We need a piece that closes the bottom of an indexing drive and sets the preload of its output bearings, 400 a year.

Measure upward from the housing's bottom face. There is an M72 x 1.5 thread to 7.5 mm, a ledge at 10.5 mm, and above it a 52 mm bore. A taper bearing cup, 52 mm outside and 13 mm wide, slides in that bore with its back at 17.5 mm; its opening there is 43.4 mm. The shaft's end, 25 mm across, turns at 17.75 mm and must not be touched.

The piece pushes the cup upward by a finely set amount and then carries up to 2,130 N from the shaft, plus preload. It has to stay exactly where the fitter leaves it, at any angle. Oil stands above it. The unit may be bolted down on this face, so nothing may project.

Turning the thread moves the cup 1.5 mm a turn, which gives fine control of preload. The piece is C45, turned from bar, drilled, tapped and blackened.

The threaded flange is 7 mm thick and sits sunk, 0.5 mm above the housing's bottom face. Above it a 51.95 mm plug, 10 mm long, reaches the cup. It only seals and pushes, so it has a looser fit than a locating pilot; its O-ring groove leaves 2 mm cord 1.55 mm of room. A 45 mm recess, 3 mm deep, keeps it off the shaft's end and leaves a rim that bears on the cup alone.

Two M5 holes at 30.5 mm radius take lock screws that press on the ledge. They push the retainer outward, the same way as the cup does, so locking does not shift it across the thread's play. They lie outside the O-ring and cannot leak. Two 5 mm holes, 4 mm deep, take a pin spanner.

CAD program (OpenSCAD, mm):

```openscad
// Rear retainer. z = 0 is its outer face, 0.5 mm above the housing's bottom face; z runs upward, into the housing.

$fn = 180;

PLAY = 0.05;
EDGE = 0.5;
LEAD_IN = 1;
GROOVE_W = 2.8;
GROOVE_DEPTH = 1.55;
LOWER_BEARING = [25, 52, 16.25, 15, 13];  // 30205
CARRIER_SPANNER = [5, 53, 0];  // diameter, circle and angle of the spanner holes
SPANNER_DEPTH = 4;
RETAINER_THREAD = 72;
THREAD_L = 7;
RETAINER_L = 17;
RETAINER_GROOVE = 13.5;
RETAINER_WEB = 14;
CUP_RELIEF = 45;
LOCK_D = 5;
LOCKS = [30.5, 2, 90];  // radius, count and angle of the lock screws

eps = 0.01;

// The thread's blank and the spigot, with their exposed corners chamfered.
module outside() {
    thread_r = RETAINER_THREAD / 2;
    spigot_r = (LOWER_BEARING[1] - PLAY) / 2;
    rotate_extrude()
        polygon([
            [0, 0],
            [thread_r - LEAD_IN, 0],
            [thread_r, LEAD_IN],
            [thread_r, THREAD_L - LEAD_IN],
            [thread_r - LEAD_IN, THREAD_L],
            [spigot_r, THREAD_L],
            [spigot_r, RETAINER_L - EDGE],
            [spigot_r - EDGE, RETAINER_L],
            [0, RETAINER_L]
        ]);
}

// A groove in diameter d; an O-ring's unless sized.
module groove(d, middle, width = GROOVE_W, depth = GROOVE_DEPTH) {
    rotate_extrude()
        translate([d / 2 - depth, middle - width / 2])
            square([depth, width]);
}

// Two holes for a pin spanner, in the face z = 0.
module spanner_holes(d, circle_d, angle) {
    for (a = [0, 180])
        rotate([0, 0, angle + a])
            translate([circle_d / 2, 0, -eps])
                cylinder(d = d, h = SPANNER_DEPTH + eps);
}

module lock_holes(radius, count, angle) {
    for (i = [0 : count - 1])
        rotate([0, 0, angle + i * 360 / count])
            translate([radius, 0, -eps])
                cylinder(d = LOCK_D, h = RETAINER_L + 2 * eps);
}

// Preloads the output bearings; its lock screws bear on the housing's ledge and jam the thread the way that the cup presses it
module retainer() {
    difference() {
        outside();
        translate([0, 0, RETAINER_WEB])
            cylinder(d = CUP_RELIEF, h = RETAINER_L - RETAINER_WEB + eps);
        groove(LOWER_BEARING[1], RETAINER_GROOVE);
        spanner_holes(CARRIER_SPANNER[0], CARRIER_SPANNER[1], CARRIER_SPANNER[2]);
        lock_holes(LOCKS[0], LOCKS[1], LOCKS[2]);
    }
}

retainer();
```
